A polished ornament stands on a stalk on a kiosk's roof. The roof is only 2 mm aluminium sheet, and this part backs it from below.

1. One M6 x 65 screw comes up from below through this part, the roof and a stalk 47 mm long and 14 mm across, into the ornament. It needs at least 9 mm of thread there.
2. The ornament's top is 97 mm above the roof. Somebody cleaning may push it sideways with 100 N.
3. A folded flange under the roof ends 30 mm in front of the screw. Elsewhere there is room.
4. It stays dry and out of sight.
5. Make 120 a year.

The push bends the fixing by 100 N × 97 mm = 9.7 N m. Under a bare 10 mm screw head the thin roof would take that on a 5 mm lever, nearly 2 kN at the edge. A square plate of 56 mm raises the lever to 28 mm and lowers the edge force to about 350 N. It also stops 2 mm short of the flange in front.

Thickness is 6 mm. Across the hole the section is (56 − 6.6) × 6² / 6 = 296 mm³, so the whole moment gives 33 MPa, little for 6061-T6. The screw then passes 6 + 2 + 47 = 55 mm and keeps 10 mm for the ornament's thread.

It is a flat laser-cut piece with one 6.6 mm hole and 5 mm corner radii, tumbled and anodised. Aluminium against the aluminium roof avoids a corroding pair.

CAD program (CadQuery, mm):

```python
"""Stalk plate."""

import cadquery as cq

CLEAR = {3: 3.4, 4: 4.5, 5: 5.5, 6: 6.6, 8: 9}
STALK_PLATE, STALK_PLATE_T = 56, 6  # under the roof
w = STALK_PLATE
h = STALK_PLATE
t = STALK_PLATE_T
holes = [(CLEAR[6], [(0, 0)])]
corner = 5

blank = cq.Workplane("XY").rect(w, h).extrude(t).edges("|Z").fillet(corner)
for d, places in holes:
    blank = blank.cut(cq.Workplane("XY").pushPoints(places).circle(d / 2).extrude(t))

result = blank
```
